A parts tray hangs between the softwood legs of a toy workbench on four bolts, and each leg needs an insert that gives its bolt a durable thread. The insert sits in a counterbore 18.1 mm across and 15 mm deep, and must end flush with the leg's face, because the tray's wall lies against it. The bolt enters from that face and reaches 15.2 mm in; a 13 mm hole behind the insert gives it room. Its thread is right-handed, 12 mm across, with a 3 mm pitch, 60 degree flanks, a depth of 1.3 mm and flats of 0.75 mm. Tightened by hand, it pulls with about 200 N, while the tray adds some 10 N sideways. Parents and children undo it now and then. Humidity follows the seasons. Yearly need: 80,000.

A coarse thread that is undone by hand wants a dense wood, so the bush is beech: a slice of 18 mm dowel, 15 mm long, drilled and threaded on the lathe.

The bore is 10 mm, so the ridges of bush and bolt overlap by 1 mm. The groove is cut 1.3 mm deep, which leaves 0.6 mm of play on the diameter for swelling and for careless starts. Crests and roots are 0.75 mm flat, as sharp ones would crumble. Outside the groove 2.7 mm of wood remain.

The entry is countersunk to 13.5 mm, so that the bolt finds the thread. More than four full turns are left below it. At the bolt's crest they offer about 317 mm² in shear, and 200 N gives 0.6 MPa. The bush is glued in, and 200 N on the 848 mm² of its wall is 0.24 MPa.

The other end is plain, since nothing enters there.

The part in FreeCAD (millimetres):

```python
"""Leg bush."""

from math import radians, tan
import FreeCAD as App
import Part
from FreeCAD import Vector

THREAD_D, LEAD = 12, 3  # a coarse 60 degree thread, as wood needs
THREAD_DEPTH, THREAD_FLAT = 1.3, 0.75  # crest and root are flat for a quarter of the pitch, on bolt and nut
THREAD_GRIP = 1  # by which their ridges overlap; this leaves 0.6 of play on the diameter
NUT_SINK = 13.5
BUSH_D = 18
BUSH_L = 15


def cut_thread(body, d, top, bottom, inside=False):
    """A right-hand play thread; its groove ends on the +x side at z = top, and runs out below bottom."""
    crest, way = (d / 2 - THREAD_GRIP, 1) if inside else (d / 2, -1)
    root, clear = crest + way * THREAD_DEPTH, crest - way * 0.1
    half = THREAD_FLAT / 2 + abs(clear - root) * tan(radians(30))
    points = [(root, -THREAD_FLAT / 2), (clear, -half), (clear, half), (root, THREAD_FLAT / 2)]
    profile = Part.makePolygon([Vector(x, 0, z) for x, z in points + points[:1]])
    helix = Part.Wire(Part.makeHelix(LEAD, LEAD, crest).Edges)
    turn = helix.makePipeShell([profile], True, True)
    for i in range(int((top - bottom) / LEAD) + 2):
        body = body.cut(turn.translated(Vector(0, 0, top - (i + 1) * LEAD)))
    return body


def bore_and_thread(body, d, length):
    """A nut's thread, right through, with a countersink in the top face."""
    top, down = Vector(0, 0, length), Vector(0, 0, -1)
    body = body.cut(Part.makeCylinder(d / 2 - THREAD_GRIP, length, top, down))
    body = body.cut(Part.makeCone(NUT_SINK / 2, 0, NUT_SINK / 2, top, down))
    return cut_thread(body, d, length + LEAD, 0, inside=True)


bush = Part.makeCylinder(BUSH_D / 2, BUSH_L)
bush = bore_and_thread(bush, THREAD_D, BUSH_L)

result = bush
Part.show(result)
```
